A 750 W servo motor turns a robot's forearm through an HTD 5M belt, 9 mm wide and 330 mm long, to a 36-tooth pulley 75 mm away, one to one. Design the pulley for the motor's shaft, which is Ø19 mm and 35 mm long with a 6 mm key from 11 to 34 mm, all measured from the motor's mounting face. The belt's middle runs 34 mm from that face, and the other pulley guides the belt on the side away from the motor. Motor and pulley go in together through an opening 72 mm high; the drive peaks at about 3.1 N m and runs at 3,750 rpm in a dry, closed room. One goes into each of 200 robots a year.

One to one means 36 teeth here too, a pitch diameter of 57.3 mm. The belt then pulls 3.1 / 0.0286 = 108 N at the peak. Over the flange the pulley measures Ø59.2, so it passes the 72 mm opening.

The belt runs at the very end of the shaft, and the toothed ring reaches 4.5 mm past it. The grip must come from behind, so a Ø34 hub runs back to 11 mm from the motor's face and covers the whole key. The key's straight flank sees 326 N on about 42 mm², under 8 MPa, which 6061 bears easily. An M4 set screw in the hub presses on the key and holds the pulley endways.

The teeth are 11 mm wide for the 9 mm belt. A single flange stands on the motor side, since the other pulley guards the opposite edge, and the belt slips on from the open end. The blank is turned, then grooved, with tooth tips rounded to 0.5 mm.

CAD program (build123d, mm):

```python
"""J4 motor pulley."""

import math
from collections import namedtuple
from build123d import *

Metric = namedtuple("Metric", "pitch clear sink head height key")
M = {3: Metric(0.5, 3.4, 6.2, 5.5, 3, 2.5), 4: Metric(0.7, 4.5, 8, 7, 4, 3), 5: Metric(0.8, 5.5, 9.5, 8.5, 5, 4),
     6: Metric(1, 6.6, 11, 10, 6, 5), 8: Metric(1.25, 9, 15, 13, 8, 6), 10: Metric(1.5, 11, 18, 16, 10, 8),
     12: Metric(1.75, 13.5, 20, 18, 12, 10), 16: Metric(2, 18, 30, 24, 16, 14)}
WASHERS = {4: (4.3, 9, 0.8), 5: (5.3, 10, 1), 10: (10.5, 20, 2), 12: (13, 24, 2.5)}  # ISO 7089
X, Y, Z = Vector(1, 0, 0), Vector(0, 1, 0), Vector(0, 0, 1)


def sin(angle):
    return math.sin(math.radians(angle))


def cos(angle):
    return math.cos(math.radians(angle))


def polar(r, angle):
    return r * cos(angle), r * sin(angle)


def aim(origin, z, x=None, spin=0):
    """A place whose z points along z."""
    return Location(Plane(origin, x_dir=x or (Y if abs(z.X) > 0.99 else X), z_dir=z)) * Rot(0, 0, spin)


def lift(place, z):
    return place * Pos(0, 0, z)


def spots(place, points):
    return [place * Pos(u, v, 0) for u, v in points]


def ring(place, circle, count, start=0):
    return spots(place, [polar(circle / 2, start + 360 * k / count) for k in range(count)])


def outline(*points):
    """A face from corners (u, v) or (u, v, radius)."""
    flat, path = [Vector(p[0], p[1]) for p in points], []
    for k, p in enumerate(points):
        if len(p) < 3 or not p[2]:
            path.append([flat[k]])
            continue
        a, b = (flat[k - 1] - flat[k]).normalized(), (flat[(k + 1) % len(flat)] - flat[k]).normalized()
        half = math.acos(a.dot(b)) / 2
        run = p[2] / math.tan(half)
        path.append([flat[k] + a * run, flat[k] + (a + b).normalized() * (p[2] / math.sin(half) - p[2]), flat[k] + b * run])
    edges = []
    for here, then in zip(path, path[1:] + path[:1]):
        if len(here) == 3:
            edges.append(Edge.make_three_point_arc(*here))
        if (then[0] - here[-1]).length > 1e-6:
            edges.append(Edge.make_line(here[-1], then[0]))
    face = Face(Wire(edges))
    return face if face.normal_at().Z > 0 else -face


def oblong(u0, u1, v0, v1, radius=0):
    return outline((u0, v0, radius), (u1, v0, radius), (u1, v1, radius), (u0, v1, radius))


def chamfered(profile):
    """A profile of (r, z) or (r, z, chamfer), with its chamfers drawn out."""
    points = []
    for k, p in enumerate(profile):
        for q in (profile[k - 1], profile[(k + 1) % len(profile)]) if len(p) > 2 and p[2] else ():
            part = p[2] / math.dist(p[:2], q[:2])
            points.append((p[0] + (q[0] - p[0]) * part, p[1] + (q[1] - p[1]) * part))
        if len(p) < 3 or not p[2]:
            points.append(tuple(p[:2]))
    return points


def section(profile):
    """Half the section of a round piece, ready to revolve about z."""
    return Plane.XZ * outline(*chamfered(profile))


def spun(profile):
    return Solid.revolve(section(profile), 360, Axis.Z)


Flat = namedtuple("Flat", "name place length width over")
Seat = namedtuple("Seat", "name place d depth cast over lead", defaults=(0, 0, 0))  # with a lead-in it is a fit, H7
Spigot = namedtuple("Spigot", "name place d depth over")
Drill = namedtuple("Drill", "name places d depth over end", defaults=(0, "through"))  # end: through, flat, point (140 degrees), steep (118), reamed
Tap = namedtuple("Tap", "name places d depth through pitch", defaults=(False, 0))
Dimple = namedtuple("Dimple", "name places d pilot depth")  # a 90 degree countersink on a pilot hole
Channel = namedtuple("Channel", "name place circle width depth")  # for an O-ring in a face
Slot = namedtuple("Slot", "name place length width depth")  # along the place's x


def pitch_of(tap):
    return tap.pitch or M[tap.d].pitch


def sunk(name, places, m, grip, over, washer=False):
    """Counterbored holes; the places are where the heads or their washers bear."""
    return [Drill(name + " counterbores", places, WASHERS[m][1] + 1 if washer else M[m].sink, 0, over, "flat"), Drill(name + " holes", places, M[m].clear, grip, over)]


def slot_outline(slot):
    with BuildSketch() as plan:
        SlotOverall(slot.length, slot.width)
    return plan.face()


def machined(features):
    """The metal that these features take away."""
    for f in features:
        if isinstance(f, Flat):
            cuts = [f.place * Solid.extrude(oblong(-f.length / 2, f.length / 2, -f.width / 2, f.width / 2), (0, 0, f.over + 3))]
        elif isinstance(f, Spigot):
            cuts = [f.place * spun([(f.d / 2, -f.depth), (f.d / 2 + 20, -f.depth), (f.d / 2 + 20, f.over), (f.d / 2, f.over)])]
        elif isinstance(f, Channel):
            cuts = [f.place * Solid.revolve(Plane.XZ * oblong((f.circle - f.width) / 2, (f.circle + f.width) / 2, -f.depth, 0.5), 360, Axis.Z)]
        elif isinstance(f, Slot):
            cuts = [lift(f.place, -f.depth) * Solid.extrude(slot_outline(f), (0, 0, f.depth + 0.5))]
        elif isinstance(f, Dimple):
            r, pilot = f.d / 2, f.pilot / 2
            cuts = [place * spun([(0, -f.depth - 0.6 * pilot), (pilot, -f.depth), (pilot, pilot - r), (r + 0.5, 0.5), (0, 0.5)]) for place in f.places]
        elif isinstance(f, Seat):
            r, inner, top = f.d / 2, (f.cast / 2 - 3) * (f.cast > 200), f.over + 0.5
            mouth = [(r, -f.lead), (r + f.lead, 0), (r + f.lead, top)] if f.lead else [(r, top)]
            cuts = [f.place * spun([(inner, -f.depth), (r, -f.depth), *mouth, (inner, top)])]
        else:
            r = f.d / 2
            if isinstance(f, Tap) and not f.through:
                core, floor = r - pitch_of(f) / 2, -f.depth - 3 * pitch_of(f)
                end = [(0, floor - 0.36 * core), (core, floor), (core, -f.depth), (r, -f.depth)]
            elif isinstance(f, Drill) and f.end == "reamed":
                end = [(0, -f.depth - 1 - 0.36 * r), (r - 0.1, -f.depth - 1), (r - 0.1, -f.depth), (r, -f.depth)]
            elif isinstance(f, Drill) and f.end != "through":
                end = [(0, -f.depth - r * {"flat": 0, "point": 0.36, "steep": 0.6}[f.end]), (r, -f.depth)]
            else:
                end = [(0, -f.depth - 0.5), (r, -f.depth - 0.5)]
            top = getattr(f, "over", 0) + 0.5
            tool = spun([*end, (r, top), (0, top)])
            cuts = [place * tool for place in f.places]
        yield cuts


def machine(features):
    for cuts in machined(features):
        add(cuts, mode=Mode.SUBTRACT)


Servo = namedtuple("Servo", "frame length flange circle m pilot pilot_length shaft shaft_length key")
MOTOR_750W = Servo(80, 160, 8, 90, 6, 70, 3, 19, 35, 6)
REAR_X = -110
PLATE = 10
PLATE_X = REAR_X - PLATE
J4_SEAT = aim((-35.5, 0, 0), X)
J5_TUBE_D = 25
J4_BELT_X = -86
BELT_PITCH = 5
BELT_LAND = 0.57
GROOVE_WIDTH, GROOVE_DEPTH, TIP_ROUND = 3.2, 2.2, 0.5  # the H5M groove of ISO 13050, with its rounded tips
Pulley = namedtuple("Pulley", "teeth teeth_z profile bore key screw_z hub")
WAVE4_INPUT = 42
WAVE4_INPUT_Z = -42.5
WAVE4_INPUT_CIRCLE = 35.5


def pitch_radius(teeth):
    return teeth * BELT_PITCH / (2 * math.pi)


def tip_radius(teeth):
    return round(pitch_radius(teeth) - BELT_LAND, 2)


def pulley(teeth, teeth_z, bore, key, hub=0, hub_z=None, screw_z=None):
    """A toothed ring with one flange, and a hub that ends at hub_z."""
    (free, shut), tip = teeth_z, tip_radius(teeth)
    back = shut + math.copysign(1.5, shut - free)
    rim = [(tip, free, 0.8), (tip, shut), (tip + 1.5, shut), (tip + 1.5, back)]
    if hub and abs(hub_z - free) < abs(hub_z - back):
        rim = [(hub / 2, hub_z, 0.5), (hub / 2, free), *rim]
    elif hub:
        rim = [*rim, (hub / 2, back), (hub / 2, hub_z, 0.5)]
    profile = [(bore / 2, rim[0][1], 0.3), *rim, (bore / 2, rim[-1][1], 0.3)]
    return Pulley(teeth, teeth_z, profile if profile[0][1] < profile[-1][1] else profile[::-1], bore, key, screw_z, hub)


def between(middle, way):
    return middle - 5.5 * way, middle + 5.5 * way


J4_MOTOR_PULLEY = pulley(36, between(J4_BELT_X - PLATE_X, -1), MOTOR_750W.shaft, MOTOR_750W.key, 34, 11, 19)
J4_INPUT_PULLEY = pulley(36, between(J4_BELT_X - J4_SEAT.position.X, 1), J5_TUBE_D + 2, 0, 48, WAVE4_INPUT_Z + 3)
J4_INPUT_PULLEY.profile[-1:] = [(WAVE4_INPUT / 2, WAVE4_INPUT_Z + 3, 0.3), (WAVE4_INPUT / 2, WAVE4_INPUT_Z), (J5_TUBE_D / 2 + 1, WAVE4_INPUT_Z)]
J4_PULLEY_HEADS = ring(aim((0, 0, WAVE4_INPUT_Z - 6), -Z), WAVE4_INPUT_CIRCLE, 6)
J4_PULLEY_CUTS = sunk("Pulley screw", J4_PULLEY_HEADS, 3, 6, WAVE4_INPUT_Z - 6 - J4_INPUT_PULLEY.teeth_z[0])


def key_top(bore, key):
    """How far a key stands from its shaft's axis."""
    return bore / 2 + {4: 1.5, 5: 2, 6: 2.5}[key]


def set_screw_hole(bore, hub, z):
    return Tap("Set screw", [aim((hub / 2, 0, z), X)], 4, (hub - bore) / 2 - 1, True)


def pulley_cuts(p):
    return [set_screw_hole(p.bore, p.hub, p.screw_z)] if p.screw_z else [] if p.key else J4_PULLEY_CUTS


def keyway(bore, key):
    return oblong(0, key_top(bore, key) + 0.3, -key / 2, key / 2)


p = J4_MOTOR_PULLEY

(free, shut), tip = p.teeth_z, tip_radius(p.teeth)
with BuildSketch() as teeth:
    Circle(tip)
    with PolarLocations(tip - GROOVE_DEPTH + GROOVE_WIDTH / 2, p.teeth):
        Circle(GROOVE_WIDTH / 2, mode=Mode.SUBTRACT)
    fillet(teeth.vertices(), TIP_ROUND)
with BuildPart() as wheel:
    revolve(section(p.profile))
    with BuildSketch(Plane.XY.offset(free)):
        Circle(tip + 1)
        add(teeth.sketch, mode=Mode.SUBTRACT)
    extrude(amount=shut - free, mode=Mode.SUBTRACT)
    if p.key:
        extrude(Pos(0, 0, free) * keyway(p.bore, p.key), 40, both=True, mode=Mode.SUBTRACT)
    machine(pulley_cuts(p))

result = wheel.part
```
